To hold a door's glass pane against the steel strip beside it, something must reach over the pane's edge from behind. The pane is 5 mm thick, with 1.5 mm foam tape on both faces over the outer 15 mm, for a length of 960. Four M4 weld studs stand on the strip in a line 10 mm outside the pane's edge, 150 and 450 either side of the middle. Each has a base 5.5 across and 0.8 high, and takes a nut with a 10 mm flange. Air slots in the strip begin 6 mm beyond the stud line and must stay open. On the hinge side, a 2 mm bead of adhesive fills the space next to the pane's edge and passes 19 N·m of hanging moment to this part and the strip. Each door has two: 6,000 a year, indoors.

A Z-shaped strip does this with two folds. I take 1 mm galvanised DX51D, punched and folded, 960 long like the tapes. It sits out of sight behind the door, so zinc is finish enough.

The step is 8 mm high inside, the pane plus two tapes, so the nuts can be pulled down hard without crushing the foam. The upper leg reaches over the pane for the full 15 mm of tape. The web stands 2 mm off the pane's edge, which leaves room for the adhesive and keeps steel away from glass.

The foot ends 5.5 beyond the stud line, half a millimetre before the slots and just past the nut's flange. Its holes are 6 mm, so they drop over the studs' bases and the foot lies flat. If the clamp took all 19 N·m, the outer studs would see 19,000 × 450 / (2 × (450² + 150²)) = 19 N each.

The model, in CadQuery:

```python
"""Glass clamp. A Z that is screwed to the strip and reaches over the pane's edge."""

import cadquery as cq

DOOR_W = 596
STRIP_W = 84
GLASS_T = 5
LAP = 15
TAPE_T = 1.5
GLASS_PLAY = 2
GLASS_W = DOOR_W - 2 * (STRIP_W - LAP)
CLAMP_L, CLAMP_T, CLAMP_X, CLAMP_FOOT, CLAMP_YS = 960, 1, 239, 5.5, (-450, -150, 150, 450)
CLAMP_HOLE = 6
CLAMP_H, CLAMP_WEB, CLAMP_TIP = GLASS_T + 2 * TAPE_T, GLASS_W / 2 + GLASS_PLAY - CLAMP_X, GLASS_W / 2 - LAP - CLAMP_X

t = CLAMP_T
near = cq.selectors.NearestToPointSelector

clamp = (
    cq.Workplane("XZ")
    .polyline([
        (CLAMP_FOOT, 0),
        (CLAMP_WEB, 0),
        (CLAMP_WEB, CLAMP_H),
        (CLAMP_TIP, CLAMP_H),
        (CLAMP_TIP, CLAMP_H + t),
        (CLAMP_WEB + t, CLAMP_H + t),
        (CLAMP_WEB + t, t),
        (CLAMP_FOOT, t),
    ])
    .close()
    .extrude(CLAMP_L / 2, both=True)
    # inside of the bends
    .edges(near((CLAMP_WEB + t, 0, t)) + near((CLAMP_WEB, 0, CLAMP_H)))
    .fillet(t)
    # outside of the bends
    .edges(near((CLAMP_WEB, 0, 0)) + near((CLAMP_WEB + t, 0, CLAMP_H + t)))
    .fillet(2 * t)
)

holes = (
    cq.Workplane("XY")
    .pushPoints([(0, y) for y in CLAMP_YS])
    .circle(CLAMP_HOLE / 2)
    .extrude(t)
)

result = clamp.cut(holes)
```
